This gear sits on the 0.8 mm shaft of a small toy motor and turns an acetal crown gear seven times slower. The crown has 56 teeth of module 0.4 and 20° pressure angle. Measured from the motor's axis, its tooth tips lie at 1.35 mm and its roots at 2.25 mm; the teeth run from 11.1 to 12.4 mm from the rotor's axis, which crosses the motor's at right angles. The motor's face is at 14.6 mm and its shaft ends at 8.3 mm. Fitted to the motor, the gear must pass a 4.8 mm hole. It runs at up to about 33,000 rpm and carries 1.37 mN·m when the rotor is blocked. Indoor use, 200,000 a year.

Seven to one on 56 teeth means 8 teeth. So few are thin at the root, so I shift the profile outward by 0.25 module. That gives 4.2 mm over the tips and 2.4 mm at the root. The tips reach 0.75 mm into the crown and clear its roots by 0.15 mm.

When the rotor is blocked the tooth force is 1.37 / 1.6 = 0.86 N. With all of it at one tip, the 0.56 mm thick root sees 6 × 0.86 × 0.9 / (1.3 × 0.56²) = 11 MPa, which PA6 carries easily. Nylon also runs well against acetal.

The gear is 3 mm wide although the crown's teeth are only 1.3 mm. The extra width covers errors in how far it is pushed on, and lengthens the grip on the shaft. The bore is 0.75 mm, a press fit of 0.05 mm, with 0.8 mm of material between it and the tooth roots. Straight teeth let the piece leave a plain moulded cavity endways.

The model, in CadQuery:

```python
"""Pinion. z runs along the motor's axis toward the motor; z = 0 is the gear's inner end, 10.2 mm from the rotor's axis."""

import math
import cadquery as cq

PRESS = 0.05
MODULE = 0.4
PINION_TEETH = 8
PRESSURE_ANGLE = 20
PINION_SHIFT = 0.25
PINION_TIP = 2.1
PINION_ROOT = 1.2
PINION_WIDTH = 3.0
MOTOR_SHAFT_D = 0.8


def polar(r, angle):
    return r * math.cos(math.radians(angle)), r * math.sin(math.radians(angle))


PITCH_R = MODULE * PINION_TEETH / 2
BASE_R = PITCH_R * math.cos(math.radians(PRESSURE_ANGLE))


def pinion_half_tooth(r):
    """Half the angle that a pinion tooth fills at radius r."""
    involute = lambda a: math.tan(a) - a
    pressure = math.radians(PRESSURE_ANGLE)
    return (math.pi / 2 + 2 * PINION_SHIFT * math.tan(pressure)) / PINION_TEETH + involute(pressure) - involute(math.acos(min(BASE_R / r, 1)))


def make_pinion():
    at = lambda r, turn, way: polar(r, turn + way * math.degrees(pinion_half_tooth(r)))
    flank = [BASE_R + (PINION_TIP - BASE_R) * part for part in (0, 0.15, 0.4, 0.7, 1)]
    step = 360 / PINION_TEETH
    profile = cq.Workplane("XY").moveTo(*at(PINION_ROOT, 0, -1))
    for turn in (k * step for k in range(PINION_TEETH)):
        profile = (
            profile.lineTo(*at(BASE_R, turn, -1))
            .spline([at(r, turn, -1) for r in flank[1:]], includeCurrent=True)
            .lineTo(*at(PINION_TIP, turn, 1))
            .spline([at(r, turn, 1) for r in flank[-2::-1]], includeCurrent=True)
            .lineTo(*at(PINION_ROOT, turn, 1))
            .lineTo(*at(PINION_ROOT, turn + step, -1))
        )
    return (
        profile.close()
        .extrude(PINION_WIDTH)
        .faces(">Z")
        .workplane(origin=(0, 0, 0))
        .hole(MOTOR_SHAFT_D - PRESS)
    )


result = make_pinion()
```
